This cover closes the top of a pool robot and lets the pump's jet out. Heights are from the floor, positions from the robot's centre, in mm.
- It lies in an oval recess with half axes of 70.4 in x and 98.4 in y, and a floor at z 195. A radius of 1.2 joins floor and wall.
- Two 3.9 screws enter that floor at x ±50, y 0.
- The pump's duct stands in the middle, with a bore of 62.2 at its rim, z 203. The impeller's top is at z 188.
- A 12 mm test finger must not pass into the duct, yet about 14 m³/h must flow out.
- A cable in a 15 mm sleeve passes x 0, y 88 at z 195, leaning 26° outward. The cover must come off with the cable in place.
- Sunlight and pool water. 20,000 a year.

The jet needs open area and the finger needs small gaps, so the outlet is a grille of thin bars: twelve spokes and one 40 mm ring, 1.4 mm thick, in a 57 mm opening. The widest gaps are about 8 mm, which stops the 12 mm finger. The grille's rim enters the duct with about 0.4 mm of play, so little water escapes under the cover.

ASA is chosen for sun, and injection moulding forms dome, grille and screw wells in one straight draw. The wall is 2.5 mm. The dome rises about 9 mm from its rim to the grille, which stiffens it.

The cable's notch is about 17 mm wide and open to the edge, so the cover lifts and then slides off sideways without unplugging. A low raised lip runs round the notch. The gate is on the skirt, hidden in the recess.

The model, in build123d:

```python
"""Top cover."""

import math
from build123d import *

DRAFT = 1  # degrees, on bosses, wells and the grille's opening
DEEP_DRAFT = 0.6  # degrees, on the grille's spokes
THIN = 2.5
THIN_ROOT = 1.2
RIB_ROOT = 0.7
CLEAR = 4.5
WELL = 9.5
TRAY_Z = 195  # floor of the recess for the cover
COVER_A, COVER_B, COVER_RIM_Z, COVER_CROWN = 70, 98, 198.5, 10.5
COVER_SCREW_X = 50
GRILLE_D, GRILLE_RING_D, GRILLE_HUB_D, GRILLE_SPOKES, GRILLE_Z, GRILLE_BAR = 57, 40, 6, 12, 199, 1.4
CABLE_Y = 74
CABLE_NOTCH_Y, CABLE_LIP, SLEEVE_D = 80, 3, 15
SIDES = (1, -1)
BASE = (Align.CENTER, Align.CENTER, Align.MIN)


def lean(height, draft=DRAFT):
    return abs(height) * math.tan(math.radians(draft))


def cone(d, height, mode=Mode.ADD, draft=DRAFT):
    """A boss or hole at the current locations: d across where it starts, narrowing over its height (downward if negative)."""
    Cone(d / 2, d / 2 - lean(height, draft), abs(height), rotation=(180 * (height < 0), 0, 0), align=BASE, mode=mode)


def rod(d, height, mode=Mode.ADD):
    """The same without draft, for short holes and seats."""
    Cylinder(d / 2, abs(height), rotation=(180 * (height < 0), 0, 0), align=BASE, mode=mode)


def slab(*rows, at=(0, 0)):
    """A body through rounded rectangles (z, half length, half width, corner radius), straight from one to the next."""
    with BuildPart() as body:
        for z, x, y, r in rows:
            with BuildSketch(Plane.XY.offset(z)):
                with Locations(at):
                    RectangleRounded(2 * x, 2 * y, r)
        loft(ruled=True)
    return body.part


def turned(*outline):
    """A body of revolution about Z through (radius, z) or (radius, z, corner radius)."""
    with BuildPart() as body:
        with BuildSketch(Plane.XZ) as section:
            with BuildLine():
                Polyline(*[p[:2] for p in outline], close=True)
            make_face()
            for r, z, round_off in (p for p in outline if len(p) > 2):
                fillet(section.vertices().sort_by_distance((r, z, 0))[0], round_off)
        revolve(axis=Axis.Z)
    return body.part


def inside_corners(part, where=lambda point: True):
    """The edges along which two faces meet in a sharp inside corner, chosen by where their middles lie."""
    sides = {}
    for face in part.faces():
        for edge in face.edges():
            sides.setdefault(edge, []).append((face, edge))

    def sharp(edge, face, other):
        middle = edge @ 0.5
        return where(middle) and face.normal_at(middle).cross(other.normal_at(middle)).dot(edge % 0.5) < -0.4

    return [edge for edge, both in sides.items() if len(both) == 2 and sharp(both[0][1], both[0][0], both[1][0])]


def well(root, depth=30):
    """The room for a screw's head, with that radius round its floor."""
    return turned((0, 0), (WELL / 2, 0, root), (WELL / 2 + lean(depth), depth), (0, depth))


def cover_dome(inset=0.0):
    """The cover's outside, or a surface inset below it: an oval dome on a short skirt."""
    a, b, foot = COVER_A - inset, COVER_B - inset, TRAY_Z - inset
    rim, crown = COVER_RIM_Z - inset * 0.8, COVER_RIM_Z + COVER_CROWN - inset
    with BuildPart() as round_dome:
        with BuildSketch(Plane.XZ) as section:
            with BuildLine():
                Polyline((0, crown), (0, foot), (a, foot), (a - lean(rim - foot, 1.5), rim))
                TangentArc((0, crown), (a - lean(rim - foot, 1.5), rim), tangent=(1, 0))
            make_face()
            fillet(section.vertices().sort_by_distance((a, rim, 0))[0], THIN_ROOT if inset else 1.5)
            if not inset:  # clears the rounded corner of the recess
                Polygon((a - 0.9, foot), (a + 0.1, foot), (a + 0.1, foot + 0.4), align=None, mode=Mode.SUBTRACT)
        revolve(axis=Axis.Z)
    return round_dome.part.solid().transform_geometry(Matrix([[1, 0, 0, 0], [0, b / a, 0, 0], [0, 0, 1, 0]]))


COVER_WELLS = [(side * COVER_SCREW_X, 0, TRAY_Z + THIN) for side in SIDES]


def cable_notch(out=0.0):
    half = SLEEVE_D / 2 + 0.8 + out
    return slab((TRAY_Z - 1, half + 0.3, 20.3 + out, half), (TRAY_Z + 12, half, 20 + out, half - 0.3), at=(0, CABLE_NOTCH_Y + 20))


r, top = GRILLE_D / 2, COVER_RIM_Z + COVER_CROWN
with BuildPart() as room:
    add(cover_dome(THIN))
    with Locations((0, 0, GRILLE_Z)):
        cone(GRILLE_D + 4.3, 12, Mode.SUBTRACT, -DRAFT)
    with Locations(*COVER_WELLS):
        with Locations((0, 0, -THIN)):
            cone(WELL + 3.6, 12, Mode.SUBTRACT, -DRAFT)
with BuildPart() as grille:  # dished toward its hub
    with BuildSketch(Plane.XY.offset(GRILLE_Z)):
        with PolarLocations(r / 2 + 1.5, GRILLE_SPOKES, 180 / GRILLE_SPOKES):
            Rectangle(r - 1, GRILLE_BAR)
    extrude(amount=9, taper=DEEP_DRAFT)
    add(turned((GRILLE_RING_D / 2 - GRILLE_BAR / 2, GRILLE_Z), (GRILLE_RING_D / 2 + GRILLE_BAR / 2, GRILLE_Z), (GRILLE_RING_D / 2 + 0.55, top), (GRILLE_RING_D / 2 - 0.55, top)))
    with Locations((0, 0, GRILLE_Z)):
        cone(GRILLE_HUB_D + 2, 9)
    add(turned((0, GRILLE_Z + 4), (r + 2, top - 2.3), (r + 2, top + 1), (0, top + 1)), mode=Mode.SUBTRACT)
with BuildPart() as lip:  # raised round the cable's notch
    add(cover_dome(0.8).moved(Location((0, 0, 1.8))))
    add(cable_notch(CABLE_LIP), mode=Mode.INTERSECT)
with BuildPart() as cover:
    add(cover_dome())
    add(lip.part)
    add(room.part, mode=Mode.SUBTRACT)
    fillet(inside_corners(cover.part, lambda point: point.Y < CABLE_Y / 2), THIN_ROOT)
    with Locations((0, 0, GRILLE_Z)):
        cone(GRILLE_D, 12, Mode.SUBTRACT, -DRAFT)
    add(grille.part)
    with Locations(*COVER_WELLS):
        add(well(RIB_ROOT), mode=Mode.SUBTRACT)
        rod(CLEAR, -THIN, Mode.SUBTRACT)
    add(cable_notch(), mode=Mode.SUBTRACT)

result = cover.part
```
